- Carries eight dosing valves and their electronics above a microplate.
- Datum: middle of the valve row, on the underside; x right, y back, z up.
- Valves: 9 mm pitch along y, 6.96 mm across, 18.5 mm tall, inserted from below. Each has a 3 mm inlet neck with an O-ring (2 x 0.7 mm) at z = 19.3, and hoses above.
- A plate below holds them with M2.5 screws at (-8, ±39) and (-44, 39).
- Driver board: 34 x 66 mm, centre (-26, 0), top at z = 12, M2.5 screws at y = ±24. Two thin leads join it to each valve.
- Lift arm: upright face at y = 42.5, M3 screws at x = -87 and -52, z = 15.5.
- Feed hose, 3.2 mm, gripped at (-67, -41, 18). Lamp, 5 mm, in front at x = -37, z = 6.5. Cable sleeve, 6 x 5.7 mm, behind at x = -36.
- Head and arm may rest on a plate with 10 N at most.
- Splashes; 70 % ethanol.
- 500 a year.

The valves set the pitch, and everything else is arranged round them. Eight 7 mm bores at 9 mm leave 2 mm of metal between neighbours, too thin to build from separate parts. I mill the head from one block of aluminium 6061-T6 and anodise it.

Each bore ends under a 1.5 mm roof. The valve's neck passes through a 3.1 mm hole there, which squeezes the 3.4 mm O-ring and keeps spills off the coils. A small cone leads the ring in.

The board has a pocket of 42.5 x 71 x 15 mm, open below. It cuts 1 mm into every bore, so the coil leads reach the board without drilled passages. Two bosses set the board's height.

A wing runs left to the lift arm's screws. Whatever the head weighs can rest on a plate, so the wing is only 9 to 11 mm thick, and 5 to 7 mm under the hose. At the full 20 mm it would add about 97 g.

On top, two posts 2.8 mm apart pinch the 3.2 mm feed hose, so a tug on it doesn't reach the valves' hoses.

The model, in FreeCAD:

```python
"""Head."""

import math
import FreeCAD as App
import Part
from FreeCAD import Vector

Y = Vector(0, 1, 0)
Z = Vector(0, 0, 1)
PITCH = {2.5: 0.45, 3: 0.5, 4: 0.7, 5: 0.8, 6: 1}
HEAD_X, HEAD_W, HEAD_H, WING_X = (-51, 5), 85, 20, -94
TIPS = [9 * (3.5 - i) for i in range(8)]  # pitch 9
VALVE_D = 7
VALVE_H = 18.5
ROOF_HOLE = 3.1
TIP_SCREWS = [(-8, y) for y in (-39, 39)]
LID_SCREW = (-44, 39)
DRIVER = (-26, 0, 12)
DRIVER_HOLES = (-24, 24)
DRIVER_ROOM = (-45, -2.5, -35.5, 35.5, 0, DRIVER[2] + 3, 3.5)
HEAD_SCREWS = (-87, -52)
HEAD_SCREW_Z = 15.5
LAMP = (-37, 6.5)
CLIP = (-67, -41, 18)
CLIP_GAP = 2.8
CABLE_X, CABLE_SLOT = -36, (6, 5.7)  # the cable is laid in with its plug on, and the tip plate pinches its sleeve


def corner(shape, *points):
    """The upright edges at the points."""
    return [e for e in shape.Edges
            if any(math.hypot(e.CenterOfMass.x - x, e.CenterOfMass.y - y) < 1e-3 for x, y in points)]


def block(x0, x1, y0, y1, z0, z1, r=0):
    """Extrudes a rectangle with corners r from z0 to z1."""
    box = Part.makeBox(x1 - x0, y1 - y0, z1 - z0, Vector(x0, y0, z0))
    if r:
        box = box.makeFillet(r, corner(box, (x0, y0), (x1, y0), (x1, y1), (x0, y1)))
    return box


def pegs(points, d, length, way=Z, taper=0):
    """Round bosses that run from the points along way."""
    if taper:
        tip = d / 2 - length * math.tan(math.radians(taper))
        return [Part.makeCone(d / 2, tip, length, Vector(*p), way) for p in points]
    return [Part.makeCylinder(d / 2, length, Vector(*p), way) for p in points]


def tapped(points, d, depth, way=Z):
    """Blind threads, drilled three pitches deeper."""
    return pegs(points, d, depth, way) + pegs(points, d - PITCH[d], depth + 3 * PITCH[d], way)


(left, right), w, (cx, cy, _) = HEAD_X, HEAD_W / 2, CLIP
plan = [(right, -w), (right, w), (WING_X, w), (WING_X, -29), (-80, -29), (-80, -w),
        (cx - 4, -w), (cx - 4, -w - 3), (cx + 4, -w - 3), (cx + 4, -w)]
outline = Part.makePolygon([Vector(x, y, 0) for x, y in plan + plan[:1]])
head = Part.Face(outline).extrude(Vector(0, 0, HEAD_H))
head = head.makeFillet(3.5, corner(head, (right, -w), (right, w), (WING_X, -29), (-80, -29)))
head = head.makeFillet(2.5, corner(head, (cx - 4, -w), (cx + 4, -w)))
head = head.cut(block(WING_X, left, -w - 3, w, 0, 9))
head = head.cut(block(WING_X, left - 14, -w - 3, w, 0, 11))

# bed of the feed tube, with two posts that pinch it
bed = block(-81, -50, -w - 12, -10, HEAD_H - 4, HEAD_H, 6)
bed = bed.fuse(block(WING_X - 5, -60, -w - 12, -29, HEAD_H - 4, HEAD_H))
bed = bed.cut(block(cx - 4, cx + 4, -w - 3, cy - CLIP_GAP / 2, HEAD_H - 4, HEAD_H))
bed = bed.cut(block(cx - 4, cx + 4, cy + CLIP_GAP / 2, cy + 5, HEAD_H - 4, HEAD_H, 1))
head = head.cut(bed)

head = head.cut(block(*DRIVER_ROOM))
bosses = [(DRIVER[0], y, DRIVER[2]) for y in DRIVER_HOLES]
head = head.fuse(pegs(bosses, 6, 3)).removeSplitter()
head = head.cut(tapped(bosses, 2.5, 5))
head = head.cut(pegs([(0, y, 0) for y in TIPS], VALVE_D, VALVE_H))
head = head.cut(pegs([(0, y, 0) for y in TIPS], ROOF_HOLE, HEAD_H))
head = head.cut(pegs([(0, y, VALVE_H) for y in TIPS], ROOF_HOLE + 0.6, 0.3, taper=59))  # leads the O-rings in
head = head.cut(tapped([(x, y, 0) for x, y in [*TIP_SCREWS, LID_SCREW]], 2.5, 8))
head = head.cut(tapped([(x, w, HEAD_SCREW_Z) for x in HEAD_SCREWS], 3, 7, -Y))
head = head.cut(pegs([(LAMP[0], -w, LAMP[1])], 5, 8, Y))
head = head.cut(block(CABLE_X - CABLE_SLOT[0] / 2, CABLE_X + CABLE_SLOT[0] / 2, w - 8, w, 0, CABLE_SLOT[1]))

result = head.removeSplitter()
Part.show(result)
```
